Design the visible surface of the low wall beside the playing field in a folding backgammon case.

- Core: 5 mm thick and 349 mm long, standing 20 mm above the playing surface, with 1 mm bevels along its top corners
- The lined end walls are 350 mm apart, so the core stops 0.5 mm short of each; these gaps must not show
- The sheets that form the playing surface stop 0.3 mm from the core on both sides; those gaps must be hidden too
- Checkers slide and lean against both sides
- The tray's rim is 1.5 mm above the top of the bare core. Shut, a facing wall may reach that plane, and the two must not touch
- Annual need: 10,000

The gaps at the ends and on both sides have to disappear under one piece, so I let the covering do it and keep the core loose-fitting. It is a strip of 0.5 mm PU leatherette, die-cut flat and folded over the core as an upside-down U.

The strip is 350 mm long, so it overhangs the core by 0.5 mm at each end and meets the end walls. Being soft, it gives if the tray comes out slightly short.

Its legs are 20 mm high and stand on the playing surface. At 0.5 mm thick they bridge the 0.3 mm gaps beside the core and cover 0.2 mm of the sheets' edges.

The two folds have a 1 mm inside radius, twice the thickness, to follow the bevels without cracking the face. On top it takes 0.5 mm of the 1.5 mm available.

The model, in FreeCAD:

```python
"""Divider cover."""

import FreeCAD as App
import Part
from FreeCAD import Vector

LENGTH = 370
HIDE = 0.5  # thickness of the leatherette
CORE, EASE = 8.5, 1  # pine wall and the radius of its edges
FLOOR = 3
BACKER = 0.5
WALL, DECK = CORE + 3 * HIDE, HIDE + FLOOR
FIELD_Z = DECK + BACKER + HIDE
INNER_L = LENGTH - 2 * WALL
DIVIDER = 5
DIVIDER_H = 21


def arch(width, height, radius, length):
    box = Part.makeBox(width, length, height, Vector(-width / 2, -length / 2, 0))
    top_edges = [
        e
        for e in box.Edges
        if e.BoundBox.ZMin > height / 2 and e.BoundBox.XLength < width / 2
    ]
    return box.makeFillet(radius, top_edges)


def cover(width, height, radius, length):
    outside = arch(width + 2 * HIDE, height + HIDE, radius + HIDE, length)
    return outside.cut(arch(width, height, radius, length))


DIVIDER_COVER = DIVIDER, DECK + DIVIDER_H - FIELD_Z, EASE, INNER_L

result = cover(*DIVIDER_COVER)
Part.show(result)
```
